Each of two compression springs in a breaker needs a guide that swings with it. This is the inner half; the outer half is a sleeve. Distances run from the eye's centre, mm.

The eye turns on a Ø16 pin, in a gap 12.4 wide. On the first spring, the crank beside the eye reaches up to 48 toward the spring. A loose ring, bore 32.3, Ø52 and 5 thick, carries the spring; its far face must lie at 58. The springs' bores are 37.5 and 35, and they push with up to 5.1 kN.

The sleeve is Ø32 with a Ø16 bore. Its mouth moves between 184 and 128 on the first spring, and between 173 and 111 on the second. The bore's floor lies 122 behind the mouth. On the second, a buffer (bore 15.5, Ø30, 40 long) must end at 110.5; it catches the mouth, which overruns to about 108.

For service, a Ø4 pin locks rod and sleeve against up to 2.3 kN: at 210 on the first, 199 on the second. One part serves both; 1200 a year.

The spring's force enters at the ring and leaves at the eye; beyond the ring the rod guides, backs the buffer, and holds the spring while it is pinned for service. That is 2.3 kN at most, or 17 MPa beside a Ø4 hole. I turn the whole part from C45 bar and mill the eye flat, 12 thick, to fit its gap. The flats run to 49, 1 mm past the crank.

The eye is bored 18 for a PTFE-lined bush, since it swings under full load: 5.1 kN on 16 × 12 mm is 27 MPa. A Ø38 collar ends at 53, where the 5 mm ring sits and brings its far face to 58. A Ø32 spigot centres the ring and keeps the first coils of either spring from sliding off it. It ends at 70.5, so the 40 mm buffer against it ends at 110.5.

The guiding length is Ø15.9 and reaches to 223. With the first spring at its longest, 39 mm still sit in the sleeve; with the second at its shortest, the mouth pressed into the buffer to 108, the tip stays 7 mm off the bore's floor.

Both Ø4 cross holes, at 199 and 210, are in every rod, so the two can't be mixed up. The surface is blackened.

The model, in FreeCAD:

```python
"""Guide rod."""

import math

import FreeCAD as App
import Part
from FreeCAD import Vector


def polar(radius, angle, about):
    return about + Vector(radius * math.cos(math.radians(angle)), radius * math.sin(math.radians(angle)), 0)


def heading(a, b):
    return math.degrees(math.atan2(b.y - a.y, b.x - a.x))


def meet(a, from_a, b, from_b, side):
    """The joint of two links pivoted at a and b; side 1 is to the left of the way from a to b."""
    span = (b - a).Length
    return polar(from_a, heading(a, b) + side * math.degrees(math.acos((from_a**2 + span**2 - from_b**2) / (2 * from_a * span))), a)


def layer(start, thickness):
    return start, start + thickness


def thick(span):
    return span[1] - span[0]


RUN = 0.05
POLE_PITCH = 275
POLE_X = (-POLE_PITCH, 0, POLE_PITCH)
POLE_SHAFT = Vector(-40, 131, 0)
POLE_SWING = 80
CAM_AT, MAIN_AT = Vector(95, 245, 0), Vector(-17, 117, 0)
EYE_Y = layer(134, 12)
POLE_LEVER_R = 50
DRIVE_LINK_L = 252
OUTPUT_R = 76
POLE_LEVER_ANGLE = 90 - POLE_SWING / 2
POLE_SHAFTS = [POLE_SHAFT + Vector(x, 0, 0) for x in POLE_X]
LEVER_PINS = [polar(POLE_LEVER_R, POLE_LEVER_ANGLE, p) for p in POLE_SHAFTS]
OUTPUT_PIN_AT = meet(MAIN_AT, OUTPUT_R, LEVER_PINS[2], DRIVE_LINK_L, 1)
SPRING_CRANK_R = 28
SPRING_LINE = 135
PAST_CENTRE = 8
EYE_BUSH_D = 18
SPRING_CRANK_ANGLE = SPRING_LINE - PAST_CENTRE
SPRING_PIN_AT = polar(SPRING_CRANK_R, SPRING_CRANK_ANGLE, CAM_AT)
SPRING_POSTS = [Vector(-123, 463, 0), Vector(-298, 270, 0)]  # closing, opening
SPRING_PINS = [SPRING_PIN_AT, OUTPUT_PIN_AT]
ROD_SEAT = 58
SLEEVE_SEAT = 22
SEAT_T = 5
SEAT_COLLAR = (38, 4)
EYE_D = 32
GUIDE_D = 16
GUIDE_ROD_L = 165
ROD_SPIGOT_L = 12.5
SPRING_L = [(a - b).Length - ROD_SEAT - SLEEVE_SEAT for a, b in zip(SPRING_POSTS, SPRING_PINS)]
BLOCKING_D = 4
BLOCKING_AT = 104
BLOCKING_HOLES = [ROD_SEAT + round(length) - BLOCKING_AT for length in (SPRING_L[0] + 2 * SPRING_CRANK_R - 0.5, SPRING_L[1])]


def stepped(start, steps, edge=0.5):
    """Half section of a shaft from z = start through steps of (diameter, up to z), with chamfered ends."""
    points, z = [], start
    for diameter, end in steps:
        points += [(diameter / 2, z), (diameter / 2, end)]
        z = end
    (r0, z0), (r1, z1) = points[0], points[-1]
    points = [(0, z0), (r0 - edge, z0), (r0, z0 + edge), *points[1:-1], (r1, z1 - edge), (r1 - edge, z1), (0, z1)]
    return Part.Face(Part.makePolygon([Vector(r, 0, z) for r, z in points + points[:1]]))


def drill(z, diameter, reach=40):
    """A hole through both ways along Y, at height z."""
    return Part.makeCylinder(diameter / 2, 2 * reach, Vector(0, -reach, z), Vector(0, 1, 0))


def mill_flats(across, z, reach=40):
    return [
        Part.makeBox(2 * reach, reach - across / 2, thick(z), Vector(-reach, y, z[0]))
        for y in (-reach, across / 2)
    ]


steps = [(EYE_D, ROD_SEAT + ROD_SPIGOT_L), (GUIDE_D - 2 * RUN, ROD_SEAT + GUIDE_ROD_L)]

collar = ROD_SEAT - SEAT_T - SEAT_COLLAR[1]
section = stepped(-EYE_D / 2, [(EYE_D, collar), (SEAT_COLLAR[0], ROD_SEAT - SEAT_T), *steps], edge=1.5)
piece = section.revolve(Vector(0, 0, 0), Vector(0, 0, 1), 360)
piece = piece.cut(mill_flats(thick(EYE_Y), (-EYE_D, collar)))
piece = piece.cut([drill(0, EYE_BUSH_D)] + [drill(z, BLOCKING_D) for z in BLOCKING_HOLES])

result = piece.removeSplitter()
Part.show(result)
```
